The gear room in a welding robot's wrist is full of grease and closed by a round metal cover. The joint between them needs a seal.
- Datum: the room's axis.
- Wrist casting: flat milled face, 111 mm outside, around a 95 mm bore.
- Cover: aluminium, 111 mm outside, flat from 90 mm outward.
- Six M3 screws, evenly spaced on a 104 mm circle, close the joint.
- The bore holds a bearing that must not be covered.
- Grease inside; dust, spatter and cleaning water outside.
- The cover comes off for service, so the seal must let go cleanly.
- 150 a year, plus spares.

A liquid sealant would have to be scraped off at each service, so I choose a loose gasket. NBR stands the grease. The sheet is 1 mm thick and is squeezed to about 0.8 mm, and the stiff metal cover presses it between the screws too.

The neighbours leave a narrow ring: 111 mm outside, flush with the cover, and 95 mm inside, level with the bore so the bearing stays clear. That is a band of 8 mm.

The six 3.4 mm holes leave 2.8 mm of rubber toward the grease and 1.8 mm toward the outside. These are the thin spots, so the holes are no larger than the M3 screws need. A laser cuts the ring without a die, which keeps single spares cheap.

The part in build123d (millimetres):

```python
"""Wrist gasket."""

import math
from build123d import *

ADD = Mode.ADD
CUT = Mode.SUBTRACT
WAYS = {"+X": (1, 0, 0), "-X": (-1, 0, 0), "+Y": (0, 1, 0), "-Y": (0, -1, 0), "+Z": (0, 0, 1), "-Z": (0, 0, -1)}
CLEAR = {3: 3.4, 4: 4.5, 5: 5.5, 6: 6.6, 8: 9, 10: 11, 16: 17.5}
GASKET = 1


def polar(radius, angle, centre=(0, 0)):
    return (centre[0] + radius * math.cos(math.radians(angle)), centre[1] + radius * math.sin(math.radians(angle)))


def ring(circle, count, start=0, centre=(0, 0)):
    return [polar(circle / 2, start + 360 * k / count, centre) for k in range(count)]


def disc(d, at=(0, 0)):
    return Face(Wire.make_circle(d / 2, Plane((*at, 0))))


def station(axis, at):
    """The plane across an axis; its u and v are the other two axes, in the order x, y, z."""
    return {"X": Plane.YZ.offset(at), "Y": Plane.XZ.offset(-at), "Z": Plane.XY.offset(at)}[axis]


def prism(axis, sketches, start, end, mode=ADD):
    sketches = sketches if isinstance(sketches, list) else [sketches]
    add([Solid.extrude(station(axis, start) * s, Vector(WAYS["+" + axis]) * (end - start)) for s in sketches], mode=mode)


def rod(axis, points, d, start, end, mode=ADD):
    prism(axis, [disc(d, p) for p in points], start, end, mode)


HEAD_RADIUS = 56
BEND_BEARING = (35, 95, 15)

with BuildPart() as part:
    prism("Z", disc(2 * HEAD_RADIUS - 1) - disc(BEND_BEARING[1]), 0, GASKET)
    rod("Z", ring(104, 6, 30), CLEAR[3], 0, GASKET, CUT)

result = part.part
```
